The white front of a serving robot, from its round base to its head, is what guests see first; it carries only itself. Datums: the floor and the vertical axis. Below, it sits over a skirt whose rim is 245 mm in radius and 294 mm high. Its tray side is 194.5 mm ahead of the axis, where the trays leave a bay 252 mm wide. Inside, straps 202 mm ahead offer screw places 96 mm to each side at 480, 750 and 1,120 mm height, and a plate 326 mm high has M4 threads 229 mm to each side, 10 mm ahead. The ring's other half, on the rear shell, meets it in the plane of the axis with a 0.8 mm gap, and tongues 6 mm long cross that seam. A deck 236.6 mm in radius lies inside the ring. The head's back meets the cheeks 52 mm ahead, and closes the head from below on a slope that rises rearward at 27 degrees from 1,172 mm at the tray side. A camera at 532 mm height looks 14 degrees down, its front 238 mm ahead, with three eyes, 28 mm to the robot's right and 2 and 27 mm to its left. On top, a head cover 390 mm wide meets it on a plane rising rearward at 32 degrees from 1,204 mm, 248 mm ahead. Stay inside the bumper's 267 mm radius. 1,500 a year.

I mould ring, column and cheeks as one piece of ABS, so no seam crosses the front. It takes a big mould and press, which the volume and the visible surface justify. It is sprayed gloss white after the gate is sanded.

The mould opens forward, so everything tapers that way. The column is 248 mm wide, 2 mm clear of the tray bay on each side, and flares into the ring below and the cheeks above with large radii. The wall is 3.5 mm.

Six bosses, 7 mm at the tip with 2.8 mm pilot holes, reach back to the straps. Their screws come from the tray side, so the front stays clean. Slotted lugs 2 mm thick hold the ring's two ends down on the plate. Where they meet the skin, the bosses' own walls are 2.9 mm thick and the lugs up to 3.6 mm, against the 2.1 mm, 60% of the skin, that keeps sink marks away. Thinned to that at the same draft, the bosses would have only 1.3 mm round their pilot holes at the tip, and the lugs 0.5 mm under the screw heads, too little to hold. So I keep their size, and have the marks, six spots and two lines on each shell, filled with putty for plastics, sanded flat and primed before the gloss white goes on. That is 12,000 marks a year to fill by hand, the price of a front without seams or screws.

A flat recess tilted 14 degrees lies parallel to the camera, 2 mm in front of it after the wall. Its three holes look down, across the mould's opening, so they are drilled in a jig.

The model, in CadQuery:

```python
"""Front shell."""

import math
import cadquery as cq

X, Y, Z = cq.Vector(1, 0, 0), cq.Vector(0, 1, 0), cq.Vector(0, 0, 1)
SIDES = (1, -1)
FAR = 600  # beyond every shell
CLEAR = {3: 3.4, 4: 4.5, 5: 5.5, 6: 6.6, 10: 10.5}  # ISO 273
COLUMN_WALL = 3.5
DRAFT, SEAM = 1, 0.8
ROOT_R = 0.8  # inside corners at lugs and bosses
LAP, LAP_PLAY, LAP_TAPER = 6, 0.2, 0.3  # the tongues that cross the side seams
BOSS = (7, 2.8)  # outside and pilot, for 3.5 thread-forming screws
BASE_R = 250
BELT_TOP, LEDGE_SLOPE, RIM_SLOPE, RIM_GAP = 288, 50, 10, 1.2  # the skirts end under the columns' rim, so that each slides off alone
RING_R, RING_TOP, RING_OPEN = 245, 368, 238
RING_LAPS, RING_SCREW, RING_LUG = ((300, 322), (331, 352)), (229, 10), (222, 20, 2)  # the lug's inner edge, seat and thickness
COLUMN_HALF, COLUMN_IN = 124, 194.5
FLARE_R, EDGE_R = 46, 14
FLARE_TOP = RING_TOP + FLARE_R + 10
BLEND = (360, 520)  # where the round ring turns into the flatter column
FRONT_PLAN = ((0, 248), (50, 246.5), (92, 238), (131, 213.5), (163, 177), (183, 137), (192, 94), (195, 45), (197, -16))
NECK_Z, NECK_R, NECK_ANGLE = 1130, 60, 37
SCOOP_Z, SCOOP_HALF, SCOOP_TIP = 499, 58, (134, 528)
SCOOP_BACK, SCOOP_TILT = (-238, 509), 14
UPPER_EYE_Z, UPPER_EYES = 531, ((-28, 11), (2, 7), (27, 11))
COVER_JOINT = 1095
FRONT_STRAPS = (480, 750)
HEAD_STRAP = 1120
SHELL_SCREW_X = 96
CHIN, FACE_SLOPE, HEAD_REAR = (-248, 1204), 32, -18
CHEEK_END = -52
THROAT_Z, THROAT_R, JAW_SLOPE, NAPE_R = 1172, 45, 27, 30  # the head's underside
THICK = 5
WALL_TOP = 321
UPPER_TOP = WALL_TOP + THICK
UPRIGHT_Y = 202


def sin(degrees):
    return math.sin(math.radians(degrees))


def cos(degrees):
    return math.cos(math.radians(degrees))


def tan(degrees):
    return math.tan(math.radians(degrees))


def mirrored(points):
    """The points, then their mirror images across x = 0 in reverse order."""
    return [*points, *((-x, y) for x, y in reversed(points) if x)]


def outline(plane, points):
    """A wire on a plane through corners (u, v) or (u, v, radius)."""
    wire = cq.Wire.makePolygon([cq.Vector(*p[:2]) for p in points], close=True)
    for u, v, radius in (p for p in points if len(p) == 3):
        corner = min(wire.Vertices(), key=lambda vertex: (vertex.Center() - cq.Vector(u, v)).Length)
        wire = wire.fillet2D(radius, [corner])
    return wire.moved(cq.Location(plane))


def block(x, y, z, plane="XY"):
    """A box between three pairs of coordinates."""
    base = cq.Workplane(plane).workplane(offset=z[0]).center(x[0], y[0])
    return base.rect(x[1] - x[0], y[1] - y[0], centered=False).extrude(z[1] - z[0])


def across(points, half=FAR):
    """A side view (y, z), drawn out along x."""
    wire = outline(cq.Plane.named("YZ", (-half, 0, 0)), points)
    return cq.Workplane(obj=cq.Solid.extrudeLinear(wire, [], X * (2 * half)))


def upright(points, z0, z1):
    """A plan (x, y), drawn out along z."""
    wire = outline(cq.Plane.named("XY", (0, 0, z0)), points)
    return cq.Workplane(obj=cq.Solid.extrudeLinear(wire, [], Z * (z1 - z0)))


def rod(d, start, way, length, draft=0):
    """A cylinder from start along way; with a positive draft it widens as it goes."""
    if draft:
        solid = cq.Solid.makeCone(d / 2, d / 2 + length * tan(draft), length, cq.Vector(start), way)
    else:
        solid = cq.Solid.makeCylinder(d / 2, length, cq.Vector(start), way)
    return cq.Workplane(obj=solid)


def between(*sections):
    """A solid with straight sides from each wire to the next."""
    return cq.Workplane(obj=cq.Solid.makeLoft(list(sections), True))


def at_y(y):
    """The plane of a front view (x, z) at that y."""
    return cq.Plane.named("XZ", (0, y, 0))


def boss(size, tip, way, length):
    """A drafted screw boss from its tip along way, with its pilot hole."""
    return rod(size[0], tip, way, length, DRAFT).cut(rod(size[1], tip, way, min(length, 11 * size[1]), -DRAFT * 0.55))


def blended(room, tools, radius):
    """The room in a moulding less these walls or bosses, rounded where they meet its skin. The floors of pilot holes stay as they are."""
    room, tools = room.val(), [tool.val() for tool in tools]
    rest = room.cut(*tools)
    old = [edge for shape in (room, *tools) for edge in shape.Edges()]
    seams = cq.Wire.combine(cq.Compound.makeCompound(rest.Edges()).cut(*old).Edges())
    edges = [edge for seam in seams if seam.Length() > 4 * BOSS[1] for edge in seam.Edges()]
    return cq.Workplane(obj=rest.fillet(radius, edges))


def laps(r, wall, spans):
    """Tongues and recesses in the inner half of a wall, for a half that faces -y. They take turns, so that neither half can be pushed past the other."""
    def blade(x0, x1, y0, y1, z0, z1):
        def view(y, less):
            return outline(at_y(y), [(x0 + less / 3, z0 + less), (x1 - less, z0 + less), (x1 - less, z1 - less), (x0 + less / 3, z1 - less)])

        return between(view(y0, 0), view(y1, LAP_TAPER))

    inner, middle, tongues, recesses = r - wall, r - wall / 2, [], []
    for k, (z0, z1) in enumerate(spans):
        tongue = blade(inner + 0.1, middle, -SEAM, LAP - SEAM / 2, z0, z1)
        recess = blade(inner - 1, middle + LAP_PLAY, 0, -LAP - SEAM, z0 - 1, z1 + 1)
        tongues.append(tongue.mirror("YZ") if k % 2 else tongue)
        recesses.append(recess if k % 2 else recess.mirror("YZ"))
    return tongues, recesses


def ledge_z(r):
    return BELT_TOP + (BASE_R - r) * tan(LEDGE_SLOPE)


def rim_z(r):
    return ledge_z(RING_R) + (RING_R - r) * tan(RIM_SLOPE)


RIM = cq.Plane((0, *CHIN), (1, 0, 0), (0, -sin(FACE_SLOPE), cos(FACE_SLOPE)))  # where the black head cover meets the white shell
SCOOP = cq.Plane((0, *SCOOP_BACK), (1, 0, 0), (0, -cos(SCOOP_TILT), -sin(SCOOP_TILT)))
UPPER_EYE = cq.Plane(SCOOP.toWorldCoords((0, (UPPER_EYE_Z - SCOOP_BACK[1]) / cos(SCOOP_TILT), 0)), SCOOP.xDir, SCOOP.zDir)


def plan_curve(share=1, inset=0):
    """The column's plan, that share of the way from the ring's circle."""
    points = [cq.Vector(x, -y) for x, y in mirrored(FRONT_PLAN[::-1])]
    angles = [-math.atan2(p.x, -p.y) for p in points]
    points = [p.normalized() * (RING_R + share * (p.Length - RING_R)) for p in points]
    curve = cq.Edge.makeSpline(points, parameters=angles)
    if inset:
        points = [p + curve.tangentAt(a, mode="parameter").cross(Z) * inset for p, a in zip(points, angles)]
        curve = cq.Edge.makeSpline(points, parameters=angles)
    return curve


def column_view(inset, y):
    """The front view of ring, flare, column and neck at depth y."""
    d = inset - (y + COLUMN_IN) * tan(DRAFT * 0.6)
    z = NECK_Z + (NECK_R + d) * tan((90 - NECK_ANGLE) / 2)
    half = [(BASE_R + 20, BELT_TOP - 2 - inset), (BASE_R + 20, RING_TOP - d), (COLUMN_HALF - d, RING_TOP - d, FLARE_R + d),
            (COLUMN_HALF - d, z, NECK_R + d), (BASE_R - d, z + (BASE_R - COLUMN_HALF) * tan(NECK_ANGLE)), (BASE_R - d, 1390 + inset)]
    return outline(at_y(y), [*half, *((-p[0], *p[1:]) for p in reversed(half))])


def column_body(inset=0):
    """Ring, column and head as one smooth solid; with an inset, the room inside it."""
    sections = []
    for z in range(280, 1401, 40):
        t = min(max((z - BLEND[0]) / (BLEND[1] - BLEND[0]), 0), 1)
        curve = plan_curve(t * t * (3 - 2 * t), inset)
        section = cq.Wire.assembleEdges([curve, cq.Edge.makeLine(curve.endPoint(), curve.startPoint())])
        sections.append(section.moved(cq.Location(cq.Vector(0, 0, z))))
    body = cq.Workplane(obj=cq.Solid.makeLoft(sections))
    body = body.intersect(between(column_view(inset, -BASE_R - 10), column_view(inset, 4 + inset)))
    skin = max(body.faces("%BSPLINE").vals(), key=lambda face: face.Area())
    edges = [e for e in skin.Edges() if e.Center().y < 0 and BELT_TOP < e.Center().z < 1380]
    return body.newObject(edges).fillet(EDGE_R - inset)


def behind_head():
    """All that lies behind the column's inner face, under the head and behind it."""
    nape = THROAT_Z + (HEAD_REAR + COLUMN_IN) * tan(JAW_SLOPE)
    jaw = [(-COLUMN_IN, THROAT_Z, THROAT_R), (HEAD_REAR, nape, NAPE_R), (HEAD_REAR, 1500)]
    return across([(-COLUMN_IN, COVER_JOINT - 50), *jaw, (FAR, 1500), (FAR, COVER_JOINT - 50)])


def column_openings():
    """What is open behind a column shell: the tray side, the inside and other half of the ring, and the ledge under it."""
    r = RING_R - COLUMN_WALL - 4
    ledge = [(0, 100), (RING_R + 20, 100), (RING_R + 20, rim_z(RING_R + 20) + RIM_GAP), (r, rim_z(r) + RIM_GAP), (0, rim_z(r) + RIM_GAP)]
    return [behind_head(),
            block((-FAR, FAR), (CHEEK_END, FAR), (NECK_Z, 1450)),
            block((-FAR, FAR), (-COLUMN_IN, FAR), (FLARE_TOP, COVER_JOINT - 30)),
            rod(2 * RING_OPEN, (0, 0, 200), Z, FLARE_TOP - 190).cut(block((-FAR, FAR), (-FAR, -COLUMN_IN), (0, FAR))),
            block((-FAR, FAR), (-SEAM / 2, FAR), (0, FLARE_TOP + 5)),
            cq.Workplane("YZ").polyline(ledge).close().revolve(360, (0, 0, 0), (0, 1, 0))]


def ring_lugs(end):
    """The lugs in the ring's two ends, as far as that y."""
    edge, flat, t = RING_LUG
    low, high, lean = UPPER_TOP, UPPER_TOP + t, (100 - flat) * tan(DRAFT * 0.6)
    lug = across([(end, low), (-flat, low), (-100, low - lean), (-100, high + lean), (-flat, high), (end, high)])
    lug = lug.intersect(upright([(edge, end), (edge - 1, -100), (BASE_R, -100), (BASE_R, end)], 0, FAR))
    lug = lug.intersect(rod(2 * RING_R - COLUMN_WALL, (0, 0, 0), Z, FAR))
    return [lug, lug.mirror("YZ")]


def ring_fittings():
    """What is added to the ring's two ends, and what is taken from them: the laps, and a slotted lug that is screwed down on the upper plate."""
    x, y = RING_SCREW
    slot = cq.Workplane(origin=(0, 0, UPPER_TOP - 1)).rect(CLEAR[4], 2 * y + CLEAR[4]).extrude(RING_LUG[2] + 2).edges("|Z").fillet(2)
    tongues, recesses = laps(RING_R, COLUMN_WALL, RING_LAPS)
    return [*(lug.cut(slot.translate((s * x, 0, 0))) for s, lug in zip(SIDES, ring_lugs(-SEAM / 2))), *tongues], recesses


def column_room():
    """The room in a column's shell, rounded at the roots of the ring's two lugs."""
    return blended(column_body(COLUMN_WALL), ring_lugs(RING_LUG[1]), ROOT_R)


def scoop(wall=0):
    """The dimple and ledge at the upper depth camera."""
    def view(y):
        rise = y + FRONT_PLAN[0][1] - 1.4 * wall
        tip = SCOOP_TIP[1] - FRONT_PLAN[0][1] - SCOOP_BACK[0]
        return outline(at_y(y), mirrored([(SCOOP_HALF, SCOOP_Z + rise), (SCOOP_TIP[0], tip + rise), (SCOOP_TIP[0], 640)]))

    dimple = between(view(-BASE_R - 10), view(-UPRIGHT_Y - 20)).intersect(block((-FAR, FAR), (-100, 200), (-wall, 60), SCOOP))
    back = dimple.faces(cq.selectors.ParallelDirSelector(SCOOP.zDir))
    return back.edges().filter(lambda e: e.Center().z < SCOOP_TIP[1]).fillet(COLUMN_WALL / 2 + wall)


def shell_bosses(levels):
    return [boss(BOSS, (s * SHELL_SCREW_X, -UPRIGHT_Y, z), -Y, 50) for z in levels for s in SIDES]


def front_outside():
    return column_body().cut(scoop()).cut(block((-FAR, FAR), (-100, FAR), (0, FAR), RIM))


def front_inside():
    """The room in the front shell, less its bosses."""
    room = blended(column_room(), [scoop(COLUMN_WALL)], COLUMN_WALL / 2)
    return blended(room, shell_bosses((*FRONT_STRAPS, HEAD_STRAP)), ROOT_R)


def upper_eye_holes():
    return [(UPPER_EYE.toWorldCoords((x, 0, 0)), -UPPER_EYE.zDir, d) for x, d in UPPER_EYES]


# The sink marks outside the bosses and lugs are filled, sanded flat and primed before the gloss paint
shell = front_outside().cut(front_inside())
for opening in column_openings():
    shell = shell.cut(opening)
fittings, recesses = ring_fittings()
for fitting in fittings:
    shell = shell.union(fitting)
for recess in recesses:
    shell = shell.cut(recess)
for at, way, d in upper_eye_holes():
    shell = shell.cut(rod(d, at - way * 6, way, 14))

result = shell
```
